- Passes the load of a robot track's side beam to a levelling foot beside it.
- The beam is a 110 mm square steel tube with 8 mm corner radii, its underside 80 mm above the floor.
- The foot is an upright M20 stud, 102 mm outboard of the tube's centreline. M20 nuts, 30 mm across flats, clamp from above and below; the stud needs about 1 mm of play all round for alignment.
- Worst load at the stud: 18 kN up or 15 kN down on this part, when the robot stops without power.
- People walk past: nothing more than 80 mm outboard of the stud, and no sharp outer corners.
- Painted steelwork, dry hall.
- Quantity: 1,520 a year.

This is a short cantilever, so its thickness decides everything. The tube's flat underside begins 55 mm from the stud because of the corner radius. At 18 kN the moment there is 990 N m. A plate 100 mm wide and 19.05 mm thick has a section modulus of 6,050 mm³, giving 164 MPa against a yield of 225, which is what S235 has above 16 mm. The next thinner plate, 15.88 mm, would reach 235 MPa, its full yield, and has no margin.

The plate is 175 mm long. It runs 83 mm under the tube, which gives long side seams for the weld, and 45 mm past the stud. The two outer corners are rounded to 10 mm for passing feet.

The hole is 22 mm, 1 mm of play around the stud. The nuts bear directly on the flat plate.

S235 is cut by plasma, drilled and tumbled, then welded under the beam and painted with it. A flat blank needs no tooling and no bending.

The part in CadQuery (millimetres):

```python
"""Lug."""

import cadquery as cq

THICK_PLATE = 19.05


LUG_W = 100
FOOT_OUT = 45
FOOT_R = 10
LUG_IN = 130  # from the stud inward
LUG_HOLE_D = 22


result = (
    cq.Workplane("XY")
    .moveTo((FOOT_OUT - LUG_IN) / 2, 0)
    .rect(LUG_IN + FOOT_OUT, LUG_W)
    .extrude(THICK_PLATE)
    .edges("|Z and >X")
    .fillet(FOOT_R)
    .cut(cq.Workplane("XY").circle(LUG_HOLE_D / 2).extrude(THICK_PLATE))
)
```
